Needed: the floor of a drone's battery box, from which the camera also hangs. Datum: box centre, x to the nose, mm.

Walls are 2 thick and glued in. The side walls' outer faces are at y = ±91, with 20 mm tabs at x = −80, 0 and 80. The rear wall's outer face is at x = −130, with tabs at y = ±48. The front is a door whose outer face is at x = 130; nothing may stand out beyond it.

M3 screws come from below: posts at (−124, ±85) and (109, ±85); battery guides at (±59, ±76.2) and (±115, ±76.2); power plug at (−118.5, ±18). The camera mount hangs from M3 at (±28, −10) and (±28, 40). A cable grommet needs 10 mm at (20, 80), an antenna socket 6.5 mm at (−40, −82).

The batteries and tray weigh 4.3 kg and see 4 g. The camera mount pulls 59 N, or 280 N once if its soft mounts tear. Outdoors, 200 a year.

The worst case is the camera's 280 N, near the middle of a plate held at its two long sides. Taken as two loads of 140 N on a 180 mm span, it bends the plate with about 9.3 N m. If 150 mm of the length shares this, a 1.5 mm sheet sees 9,300 / (150 × 1.5²/6) = 165 MPa. That suits 7075-T6 and leaves a wide margin. The batteries load it less, as their guides stand close to the side walls.

It is laser cut flat and anodised, with no bends. The sheet is 262 × 186 mm and reaches 2 mm past the side and rear walls, which leaves metal outside the wall slots. At the front it ends flush with the door.

The slots are 24.4 × 2.3 mm: 0.3 mm wider than the walls, for glue, and long enough to clear rounded tab roots. All M3 holes are 3.4 mm.

The part in CadQuery (millimetres):

```python
"""Box floor."""

import cadquery as cq

M3_CLEAR = 3.4
PLATE, DECK = 2, 1.5
TAB, TAB_ROOT = 20, 1.1
SLOT_LENGTH, SLOT_WIDTH = TAB + 4 * TAB_ROOT, PLATE + 0.3
GROMMET_HOLE = 10
GIMBAL_WAY = (20, 80)
BOX_X = 130
BOX_Y = 91
FLOOR_LIP, SIDE_TABS, REAR_TABS = 2, (-80, 0, 80), (-48, 48)
POST_Y = 85
CORNER_POST_X = -124
TIE_POST_X = 109
WHIP_AT = (-40, -82)
SMA_HOLE = 6.5
GUIDE_X = 87
GUIDE_Y = 69
GUIDE_SCREWS = [(x, 7.2) for x in (-28, 28)]
PLUG_X = -118.5
PLUG_SCREW_Y = 18
ROLL_Y = 15  # the camera mount's four holes are centred on this y, that of the camera's roll axis
PAYLOAD_SPACERS = [(x, y) for x in (-28, 28) for y in (-25, 25)]
POSTS = [(x, y) for x in (CORNER_POST_X, TIE_POST_X) for y in (-POST_Y, POST_Y)]
GUIDE_HOLES = [(x0 + x, side * (GUIDE_Y + y)) for side in (1, -1) for x0 in (-GUIDE_X, GUIDE_X) for x, y in GUIDE_SCREWS]
PAYLOAD_HOLES = [(x, ROLL_Y + y) for x, y in PAYLOAD_SPACERS]
PLUG_SCREWS = [(PLUG_X, y) for y in (-PLUG_SCREW_Y, PLUG_SCREW_Y)]


def box_seats():
    """Slots for the tabs of the box walls, and holes for its posts."""
    return (
        cq.Workplane("XY")
        .pushPoints([(x, side * (BOX_Y - PLATE / 2)) for x in SIDE_TABS for side in (-1, 1)])
        .slot2D(SLOT_LENGTH, SLOT_WIDTH)
        .pushPoints([(PLATE / 2 - BOX_X, y) for y in REAR_TABS])
        .slot2D(SLOT_LENGTH, SLOT_WIDTH, 90)
        .pushPoints(POSTS)
        .circle(M3_CLEAR / 2)
        .extrude(DECK)
    )


floor = (
    cq.Workplane("XY")
    .box(2 * BOX_X + FLOOR_LIP, 2 * (BOX_Y + FLOOR_LIP), DECK, centered=(True, True, False))
    .translate((-FLOOR_LIP / 2, 0, 0))
    .edges("|Z")
    .fillet(3)
    .cut(box_seats())
    .faces(">Z")
    .workplane(origin=(0, 0, DECK))
    .pushPoints(GUIDE_HOLES + PAYLOAD_HOLES + PLUG_SCREWS)
    .hole(M3_CLEAR)
    .pushPoints([GIMBAL_WAY])
    .hole(GROMMET_HOLE)
    .pushPoints([WHIP_AT])
    .hole(SMA_HOLE)
)

result = floor
```
